- The cross member nearest the hinges in the clamping lid of a loader grapple.
- Datum: middle of its axis.
- Outer ribs cover its ends, inner faces 812 mm apart. They have room for a section up to 60 mm square.
- A 10 mm centre rib grips it at the middle and pulls it forward with up to 17 kN whenever the lid clamps.
- Corner braces, welded to its front face, reach 85 mm from every rib and keep its ends from turning.
- Life: 200,000 clamps, so the welds at the braces count more than a single overload.
- All joints are welded; the lid lives outdoors.
- One per lid, 1,200 a year.

With its ends held by the braces, the tube bends as a built-in beam: 17 kN x 812 mm / 8 = 1.7 kNm. I choose a 50 mm square S355 tube with an 8 mm wall and 10 mm corners. Its section modulus is about 14,600 mm³, so the stress is near 120 MPa.

A 5 mm wall would carry one clamp just as well, but with about a third more stress. The brace welds see that stress 200,000 times, and a weld's life falls with the cube of it. A square section also gives the braces and the centre rib flat faces to weld to.

The tube is sawn to 812 mm. The ribs close both ends, so a 5 mm hole through the lower wall, 205 mm from the middle, lets the air out during welding. It lies midway between the ribs, well away from the braces. The finished lid is powder coated.

CAD program (OpenSCAD, mm):

```openscad
// Rear tube.

$fn = 96;

PLATE = 10; // thickness of the ribs
VENT = 5; // lets the air out of a tube while it is welded shut
VENT_X = 205;
LID_W = 832;
SPAN = LID_W - 2 * PLATE;
REAR = 50;
REAR_WALL = 8;
REAR_R = 10;

EPS = 0.01;

// square bar along x, its long edges rounded
module bar(length, side, r) {
    rotate([90, 0, 90])
        linear_extrude(height = length, center = true)
            offset(r = r)
                offset(delta = -r)
                    square(side, center = true);
}

module bore() {
    bar(SPAN + 2 * EPS, REAR - 2 * REAR_WALL, REAR_R - REAR_WALL);
}

module vent() {
    translate([VENT_X, 0, -REAR / 2 - EPS])
        cylinder(d = VENT, h = 2 * REAR_WALL + EPS);
}

module tube() {
    difference() {
        bar(SPAN, REAR, REAR_R);
        bore();
        vent();
    }
}

tube();
```
